Two places on each robot arm need a support for the thick cable conduit, so 2,400 a year.

The seat is a machined flat with two M8 threads, 52 mm apart. Take the midpoint between them as origin, x away from the conduit and z up from the seat. The conduit's axis must pass through x = −93, z = 73 mm, and rise toward +x at 40° to the seat.

The conduit is 56 mm across. A split gland with an M63 × 1.5 thread holds it; the gland's head is 76 mm across and its split lock nut 75 mm across flats. The harness arrives complete with its plugs, so it can't be threaded through a closed hole.

Up to 3 kg of conduit hangs here and is shaken at 3 g as the joints move. Expect dust and washdown.

The gland needs a face square to the conduit. With the conduit rising at 40°, that face leans at 50° to the seat, so a single 50° bend in a sheet does the job.

The foot is 44 × 88 mm with two 9 mm holes. The leg runs 90 mm from the bend to the gland's axis and ends in a half circle of 44 mm radius, which supports the 76 mm head everywhere but at the slot. The gland's hole is 63.5 mm. A 58 mm slot opens it at the top: the 56 mm conduit drops in sideways, and the split gland, being wider than the slot, then holds it.

3 kg at 3 g is about 90 N. On the 90 mm leg that bends the 88 × 3 mm section with 8.1 N m / 135 mm³ = 60 MPa, which mild DC01 bears. Laser cutting gives slot and holes in one pass without a die, and powder coating protects the sheet.

CAD program (CadQuery, mm):

```python
"""Leaning bracket. x = 0 is the start of the bend; the brief's origin, midway between the threads, lies at x = 32."""

import math
import cadquery as cq

CLEAR = {3: 3.4, 4: 4.5, 5: 5.5, 6: 6.6, 8: 9, 10: 11, 12: 13.5, 16: 17.5}
SHEET, BEND = 3.04, 4  # brackets: thickness, inside radius

# The foot lies on z = 0 toward +x; the leg rises from a bend at x = 0.
ANGLE = 50
LEG = 90  # straight length up to the gland's axis
BRACKET_FOOT, BRACKET_WIDTH = 44, 88
BRACKET_SCREWS = ((32, -26), (32, 26))
GLAND_THREAD = 63
CONDUIT_D = 56
BRACKET_SLOT = CONDUIT_D + 2  # the finished harness is laid in sideways; a split gland and nut then close round it


def gland_plane(angle, leg):
    """The leg's face on the side of the foot, at the gland's axis."""
    c, s = math.cos(math.radians(angle)), math.sin(math.radians(angle))
    at = (-BEND * s - leg * c, 0, SHEET + BEND * (1 - c) + leg * s)
    return cq.Plane(origin=at, xDir=(0, 1, 0), normal=(s, 0, c))


half, gland = BRACKET_WIDTH / 2, gland_plane(ANGLE, LEG)

foot = (
    cq.Workplane("XY")
    .box(BRACKET_FOOT, BRACKET_WIDTH, SHEET, centered=(False, True, False))
    .edges("|Z and >X")
    .fillet(6)
    .pushPoints(BRACKET_SCREWS)
    .circle(CLEAR[8] / 2)
    .cutBlind(SHEET)
)

bend = (
    cq.Workplane("YZ")
    .center(0, SHEET / 2)
    .rect(BRACKET_WIDTH, SHEET)
    .revolve(ANGLE, (0, SHEET / 2 + BEND, 0), (1, SHEET / 2 + BEND, 0))
)

leg = (
    cq.Workplane(gland)
    .moveTo(-half, -LEG)
    .lineTo(half, -LEG)
    .lineTo(half, 0)
    .threePointArc((0, half), (-half, 0))
    .close()
    .extrude(-SHEET)
    # the slot runs out through the rounded end
    .moveTo(0, half)
    .rect(BRACKET_SLOT, 2 * half)
    .cutBlind(-SHEET)
    .moveTo(0, 0)
    .circle(GLAND_THREAD / 2 + 0.25)
    .cutBlind(-SHEET)
)

result = foot.union(bend).union(leg)
```
